Design the bar that the user pumps a shop press with. It also works as the key for the press's release valve.

For pumping, one end stands in a socket of 22.6 mm bore, 64 mm deep, with a shoulder at the bottom that narrows to 20 mm. The other end takes a push-on grip for 22 mm, 130 mm long. To keep the effort down, the middle of the grip has to be at least 430 mm from the socket's bottom. Allow for a push of 500 N there.

For releasing, the bar is drawn out and put over the valve's stem. This is 12.84 mm thick and has a 4 mm cross pin, 20 mm long, 5 mm from its end and 10 mm from the jack's face. The bar gets handled with oily gloves and left on damp floors. One per press, 2,000 presses a year.

The release stem has to go inside the bar, so it is a tube: 22 mm outside, for socket and grip, with a 4 mm wall. Its 14 mm bore passes over the stem with 0.6 mm a side.

I cut it 535 mm long. With the grip on, whose cap adds 3 mm, the hand's middle is 473 mm from the socket's bottom. The tube bends most at the socket's mouth, 409 mm from the hand: 500 N x 409 mm = 205 N m. On 874 mm3 that is 234 MPa, which S355 carries with a margin of 1.5.

The socket end has a notch across both walls, 5 mm wide and 7 mm deep with a round bottom, that drops over the 4 mm cross pin. With the pin at the notch's bottom, the tube's end still stands about 5 mm off the jack, so it turns freely. The same end is chamfered by 0.5 mm inside and out to find its way into the socket. Zinc plating keeps rust off.

The model, in OpenSCAD:

```openscad
// Handle.

$fn = 96;

BREAK = 0.5;
HANDLE_D = 22;
HANDLE_T = 4;
HANDLE_L = 535;
NOTCH_W = 5;
NOTCH_L = 7;
HANDLE_BORE = HANDLE_D - 2 * HANDLE_T;

module tube() {
    rotate_extrude()
        polygon([
            [HANDLE_BORE / 2 + BREAK, 0],
            [HANDLE_D / 2 - BREAK, 0],
            [HANDLE_D / 2, BREAK],
            [HANDLE_D / 2, HANDLE_L],
            [HANDLE_BORE / 2, HANDLE_L],
            [HANDLE_BORE / 2, BREAK]
        ]);
}

// the notch takes the release screw's cross pin
module notch() {
    rotate([90, 0, 0])
        linear_extrude(2 * HANDLE_D, center = true)
            hull()
                for (s = [-1, 1])
                    translate([0, s * (NOTCH_L - NOTCH_W / 2)])
                        circle(d = NOTCH_W);
}

difference() {
    tube();
    notch();
}
```
